Design the support under a docking funnel at the end of a small boat. The funnel stands on a 6 mm acrylic deck that overhangs the hull, and the deck must not be bent. Twelve of this hand are needed a year.

Datum: underside of the deck, midway between the funnel's two M4 screws; y points outboard.

1. Screws at x = ±25, entering from below; they are M4 × 30 with 9 mm washers, and 13 mm of their length is available here.
2. The funnel's foot above covers y = −13 to +12 and is 80 wide.
3. The hull's end lies at y = −9, upright for 6 mm, then slopes inward at 45°. Its corner, of radius 30, begins at x = −18 and curves away toward −x.
4. The deck's edge is at y = 17.
5. A hand presses down with 100 N at y = 88.
6. Fresh water and splashes.

The load has to pass from the screws into the hull, so the knee is a wedge bonded to the hull's outside. Its back is cut to the hull's own form, including the corner, which is why it is handed.

The hand makes 100 × 97 = 9.7 N·m about the hull's end. The knee is 70 mm wide and reaches 22 mm down, which gives roughly 2,000 mm² of bond. The pull grows toward the bond's top edge: over a face 70 mm wide and 29 mm long, measured down the slope, it reaches 6 × 9,700 / (70 × 29²), or some 1.0 MPa.

The top reaches out to y = 12, the same as the foot above, so the acrylic is squeezed between two faces. Under the screws the knee is 13 mm deep; toward the toe it tapers to 5 mm. The holes are 5 mm, to take up the scatter of a bonded hull.

It is printed solid in PETG, on the flat face that lies under the deck.

The part in CadQuery (millimetres):

```python
"""Knee left."""

import cadquery as cq

ACCESSORY_PITCH, ACCESSORY_Y = 50, 433
LEAD_IN = 0.3
HULL_L, HULL_W, HULL_R, HULL_DEPTH = 848, 396, 30, 80
SHEER = 6  # an upright band, then sides at 45 degrees
KNEE_W, KNEE_T, KNEE_H, KNEE_HOLE = 70, 13, 22, 5  # under each funnel, from the deck's overhang to the hull
LATCH_X = 150
LATCH_Y = 439
PLATE_T = 6


def rounded(width, length, radius):
    return cq.Sketch().rect(width, length).vertices().fillet(radius)


def tub():
    """The hull's form."""
    rise = HULL_DEPTH - SHEER
    floor = rounded(HULL_W - 2 * rise, HULL_L - 2 * rise, HULL_R)
    sheer = rounded(HULL_W, HULL_L, HULL_R)
    band = cq.Workplane("XY", origin=(0, 0, -SHEER)).placeSketch(sheer).extrude(SHEER)
    return (
        cq.Workplane("XY", origin=(0, 0, -HULL_DEPTH))
        .placeSketch(floor, sheer.moved(cq.Location(cq.Vector(0, 0, rise))))
        .loft(ruled=True)
        .union(band)
    )


def make_knee_left():
    """Takes a socket's foot screws, so that the deck is only squeezed and the hull bears the docking loads. Its origin lies between them"""
    toe = LATCH_Y + PLATE_T - ACCESSORY_Y
    side = [(-34, 0), (toe, 0), (toe, -5), (5, -KNEE_T), (-6, -KNEE_T), (-15, -KNEE_H), (-34, -KNEE_H)]
    return (
        cq.Workplane("YZ")
        .polyline(side)
        .close()
        .extrude(KNEE_W / 2, both=True)
        .copyWorkplane(cq.Workplane("XY"))
        .rarray(ACCESSORY_PITCH, 1, 2, 1)
        .hole(KNEE_HOLE)
        .edges("%CIRCLE")
        .edges("<Z")
        .chamfer(LEAD_IN)
        .cut(tub().translate((LATCH_X, -ACCESSORY_Y, 0)))
    )


result = make_knee_left()
```
